One of these closes each end of a permanent-magnet rotor and gives the balancing machine somewhere to add weight.

- Shaft seat: 32.05 mm diameter. The plate must stay put at 2,800 rpm without other fixing.
- Rotor core: 67 mm outside. Magnets surround it from 67 to 76 mm diameter and end 0.25 mm short of the plate; they must not be able to creep out past it.
- The magnets' field must not find a short path through the plate.
- The rotor goes into a stator with a 78 mm bore, so the plate has to pass through freely.
- Axial room: 5 mm on the shaft seat.
- Weights are added after the magnets are on; the rotor weighs about 2.6 kg.
- 12,000 a year.

A carbon steel plate would lead the magnets' field round their ends, so I use austenitic stainless 303, which is practically non-magnetic and turns well. The plate is parted off from bar, faced, drilled and ground in the bore.

At 74 mm it covers most of the magnets' end faces and stops them creeping, yet passes the stator's bore with 2 mm a side. It fills the 5 mm of axial room. The 32.00 mm bore gives a 0.05 mm press on the shaft, and 0.5 mm chamfers lead it on.

Eight 5 mm holes on a 60 mm circle take the weights. A steel plug that fills one weighs about 0.77 g and corrects 0.77 x 30 = 23 g mm, equal to shifting this rotor's centre of mass by 9 µm. Weight is added, so nothing has to be drilled near the magnets.

The model, in OpenSCAD:

```openscad
// Balance plate.

$fn = 180;

LEAD_IN = 0.5;
CORE_BORE = 32;
BALANCE_D = 74;
BALANCE_T = 5;
BALANCE_HOLES = 8;
BALANCE_HOLE = 5;
BALANCE_PCD = 60;
eps = 0.01;

// Ring with a lead-in chamfer on both rims and both ends of the bore
module ring(d, bore, t, c) {
    rotate_extrude()
        polygon([
            [bore / 2 + c, 0],
            [d / 2 - c, 0],
            [d / 2, c],
            [d / 2, t - c],
            [d / 2 - c, t],
            [bore / 2 + c, t],
            [bore / 2, t - c],
            [bore / 2, c]
        ]);
}

module plate() {
    difference() {
        ring(BALANCE_D, CORE_BORE, BALANCE_T, LEAD_IN);
        for (i = [0 : BALANCE_HOLES - 1])
            rotate([0, 0, i * 360 / BALANCE_HOLES])
                translate([BALANCE_PCD / 2, 0, -eps])
                    cylinder(d = BALANCE_HOLE, h = BALANCE_T + 2 * eps);
    }
}

plate();
```
